On a floor robot's left side, a swinging gearbox carries the drive wheel, and this piece closes its outer half; 60,000 a year, among dust and hair. In mm back and up from the pivot axis, it supports 2 mm gear pins at (11.3, 2), (23.2, 0.3) and (36.4, −2.5), and a 4 × 7 × 4 axle bush at (49, −12.5), and is held to the case at (19, −13), (54, 3.5) and (18, 14). Outward from the motor's wall, the seam lies at 8.5, the gears end at 8, 11.5 and 16.2, the pins at 14.1, 14.2 and 17.8, the bush at 25, and a 63 mm tyre runs from 21 to 37 with 16 N at its middle; a 4.9 mm saddle on the pivot axis, from 20.2 to 22, carries the arm, and a switch lever 27.4 above the pivot must be pressed late in the 20° drop.

One ABS moulding combines cover, bearing, pivot, mudguard and switch striker, so their positions come from one tool.

The plate is 1.6 mm thick with its outer face at 18.2 mm; where the fender's plate overlaps it, the two together are 2.4 mm thick and end at 19 mm. A lip 1.3 mm deep enters the case and keeps grease in. Posts stop 0.2 mm short of each gear, and blind seats shut the pins in with 0.1 mm to spare.

The tyre overhangs, so the bush sits well out, in a 10.2 mm nose that ends at 25 mm. The load's middle is then only 6 mm beyond the bush's centre.

A hollow 4.6 mm stub turns in the saddle. The fender covers the tyre's upper half, all but the outer 2.5 mm of its width, at 32.4 mm inner radius, 0.9 mm clear of the tread, and swings with the wheel, so that gap never changes. The striker is 3.5 mm thick with a rounded tip. The tool parts at the outer face, through the fender's plate.

The part in build123d (millimetres):

```python
"""Left gear cover."""

from functools import cache
from math import acos, atan2, cos, degrees, dist, radians, sin
from build123d import *

THIN = 1.6
DRAFT = 0.6
BIG, SMALL = 2.9, 2.2  # thread-forming screws
PILOT = {BIG: 2.3, SMALL: 1.7}
BOSS = {BIG: 5.8, SMALL: 4.8}
WHEEL_STAGES = [(0.5, 12, 34), (0.5, 12, 36), (0.6, 12, 33), (0.7, 12, 34)]
PIN_D = 2
END_PLAY = 0.2
WHEEL_PIN_L = 14
WHEEL_PIN_LEVELS = (0.1, 0.2, 3.8)
GEAR_LEVELS = [(0.6, 3.1, 6.4), (3.6, 6.1, 9.9), (6.6, 9.6, 14.6)]  # from the inside of the motor's wall, THIN further out than the brief's datum: wheel, pinion, end
TYRE_D = 63
AXLE_Y = 5
AXLE_Z = TYRE_D / 2
ARM_X, ARM_SEAM, ARM_W, ARM_R, FENDER_R, FENDER_END = 95, 8.5, 18.2, 15, 34, 34.5
PIVOT_Y = -44
PIVOT_Z = 44
STUB_D = 4.6
ARM_SCREWS = [(19, -13), (54, 3.5), (18, 14)]
LOBE_R = 4.6
HORN_R = 3
HORN_T = 3.5
STRIKER_L = 28.5
WELL_STEP = (115, -37)
AXLE_LEVELS = (6.5, 11.9, 16, 25.6, 35)
WHEEL_BUSH = (4, 7, 4)


def step(start, length, angle):
    return start[0] + length * cos(radians(angle)), start[1] + length * sin(radians(angle))


def heading(a, b):
    return degrees(atan2(b[1] - a[1], b[0] - a[0]))


def centres(stage):
    return stage[0] * (stage[1] + stage[2]) / 2


def wheel_shafts():
    """Motor, three gear pins and axle, from the arm's pivot: backward and up."""
    first = step((0, 0), centres(WHEEL_STAGES[0]), 10)
    second = step(first, centres(WHEEL_STAGES[1]), -8)
    axle = (AXLE_Y - PIVOT_Y, AXLE_Z - PIVOT_Z)
    a, b, c = centres(WHEEL_STAGES[2]), centres(WHEEL_STAGES[3]), dist(second, axle)
    third = step(second, a, heading(second, axle) + degrees(acos((a * a + c * c - b * b) / (2 * a * c))))
    return [(0, 0), first, second, third, axle]


WHEEL_SHAFTS = wheel_shafts()
AXLE = WHEEL_SHAFTS[-1]


def outline(*corners):
    """A closed sketch through corners (x, y), or (x, y, radius) where they are rounded."""
    with BuildSketch() as sketch:
        Polygon(*(c[:2] for c in corners), align=None)
        for x, y, r in (c for c in corners if len(c) == 3 and c[2] > 0):
            fillet(sketch.vertices().sort_by_distance((x, y, 0))[0], r)
    return sketch.sketch


def oblong(x0, x1, y0, y1, r=0, by=0):
    """A rectangle with corner radius r, grown all round by so much."""
    (x0, x1), (y0, y1), r = sorted((x0, x1)), sorted((y0, y1)), r and r + by
    return outline((x0 - by, y0 - by, r), (x1 + by, y0 - by, r), (x1 + by, y1 + by, r), (x0 - by, y1 + by, r))


def discs(places, d):
    with BuildSketch() as sketch:
        Circle(d / 2)
    return [Pos(*at) * sketch.sketch for at in places]


def disc(d, at=(0, 0)):
    return discs([at], d)[0]


def belt(circles, by=0):
    """The outline of a belt laid anticlockwise round circles (x, y, r); a negative r makes a hollow."""
    rings = [(x, y, r + by) for x, y, r in circles]
    pairs = list(zip(rings, rings[1:] + rings[:1]))
    normals = [heading(a, b) - degrees(acos((a[2] - b[2]) / dist(a[:2], b[:2]))) for a, b in pairs]
    with BuildSketch() as sketch:
        with BuildLine():
            for (a, b), before, after in zip(pairs, normals[-1:] + normals, normals):
                wrap = (after - before) % 360 - (360 if a[2] < 0 else 0)
                ThreePointArc(*(step(a, a[2], before + wrap * f) for f in (0, 0.5, 1)))
                Line(step(a, a[2], after), step(b, b[2], after))
        make_face()
    return sketch.sketch


def prism(sketch, start, end, taper=DRAFT, plane=Plane.XY):
    """The sketch extruded from one level of the plane to another; its walls lean in by the taper on the way."""
    way = 1 if end > start else -1
    with BuildPart() as body:
        extrude(Pos(0, 0, start) * sketch, abs(end - start), dir=(0, 0, way))
        if taper:
            draft(body.faces().filter_by(Plane.XY, reverse=True), Plane.XY.offset(start), way * taper)
    return plane.location * body.part


def pad(sketches, start, end, taper=DRAFT, plane=Plane.XY, mode=Mode.ADD):
    """Extruded bosses, ribs or walls on the piece that is being built."""
    add([prism(s, start, end, taper, plane) for s in (sketches if isinstance(sketches, list) else [sketches])], mode=mode)


def pocket(sketches, start, end, taper=DRAFT, plane=Plane.XY):
    pad(sketches, start, end, taper, plane, Mode.SUBTRACT)


def pins(places, d, start, end, taper=0):
    """Round posts, or the cores of holes."""
    post = prism(disc(d), start, end, taper)
    return [Pos(*at) * post for at in places]


def cut(*features):
    """Takes several pockets or patterns of holes out of the piece at once."""
    add([solid for f in features for solid in (f if isinstance(f, list) else [f])], mode=Mode.SUBTRACT)


def pilots(places, screw, start, end):
    """The tapered cores of holes in which thread-forming screws bite."""
    return pins(places, PILOT[screw] + 0.1, start, end, DRAFT)


def lead_ins(places, d, level, way, size=0.4):
    """Chamfers at the mouths of holes that run from that level up (1) or down (-1)."""
    pocket(discs(places, d + 2 * size), level, level + way * (size + 0.1), 45)


def bush_seat(at, bush, face, proud=0):
    """A press seat for a bush: bore, diameter, length. The bush's face stands so much proud of it."""
    _, d, length = bush
    pocket(disc(d - 0.08, at), face - length, face, -DRAFT)
    lead_ins([at], d, face - proud, -1, 0.3)


def pin_seat(at, floor, mouth):
    """A gear's pin is shut in between two of these."""
    pocket(disc(PIN_D + 0.02, at), floor, mouth, -DRAFT)


def arm_outline(by=0):
    below, behind, above = ((*at, LOBE_R) for at in ARM_SCREWS)
    return belt([(0, 0, ARM_R), below, (29, -19, -3), (*AXLE, ARM_R), behind, above], by)


def striker():
    r = HORN_R
    return outline((-r - 2, 12), (r + 4, 12), (r + 4, 15), (r, 20, 4), (r, STRIKER_L + r, r - 0.01), (-r, STRIKER_L + r, r - 0.01), (-r, 18, 4))


@cache
def make_left_gear_cover():
    shafts, bore, inner = WHEEL_SHAFTS[1:4], WHEEL_BUSH[1], ARM_W - THIN
    upper, nose = oblong(AXLE[0] - 40, AXLE[0] + 40, AXLE[1], AXLE[1] + 40), AXLE_LEVELS[3] - 0.6
    with BuildPart() as cover:
        pad(arm_outline(), ARM_SEAM, ARM_W, -DRAFT)
        pad(striker(), ARM_W, ARM_W - HORN_T)  # presses the wheel-drop switch in the last quarter of the drop
        pad(arm_outline(-1.1), ARM_SEAM, ARM_SEAM - 1.3, 1)
        pocket(arm_outline(-2.15), ARM_SEAM - 1.3, inner, 1)
        pad(discs(ARM_SCREWS, BOSS[SMALL] + 0.6), ARM_SEAM, inner, -DRAFT)
        for at, (_, _, high) in zip(shafts, GEAR_LEVELS):
            pad(disc(4.2, at), THIN + high + END_PLAY, inner, -DRAFT)
        pad(disc(bore + 2.8, AXLE), inner - END_PLAY, inner, 0)
        # The fender over the tyre
        pad(disc(2 * FENDER_R, AXLE) & upper, ARM_W - 0.8, ARM_W + 0.8, 0)
        pad((disc(2 * FENDER_R, AXLE) - disc(2 * FENDER_R - 3.2, AXLE)) & upper, ARM_W + 0.8, FENDER_END, 0.8)
        # The nose for the outer bush, and the outer trunnion
        pad(disc(bore + 3.2, AXLE), ARM_W, nose)
        pad(disc(STUB_D + 3), ARM_W, WELL_STEP[0] - ARM_X - 0.6, 0)
        pad(disc(STUB_D), ARM_W, WELL_STEP[0] - ARM_X + 3)
        pocket(disc(STUB_D - 2.6), WELL_STEP[0] - ARM_X + 3, ARM_W)
        bush_seat(AXLE, WHEEL_BUSH, nose)
        pocket(disc(bore - 1.9, AXLE), nose, inner - 1)
        for at, level in zip(shafts, WHEEL_PIN_LEVELS):
            pin_seat(at, level + WHEEL_PIN_L + 0.1, ARM_SEAM - 1)
        cut(pilots(ARM_SCREWS, SMALL, ARM_SEAM, inner))
    return cover.part


result = make_left_gear_cover()
```
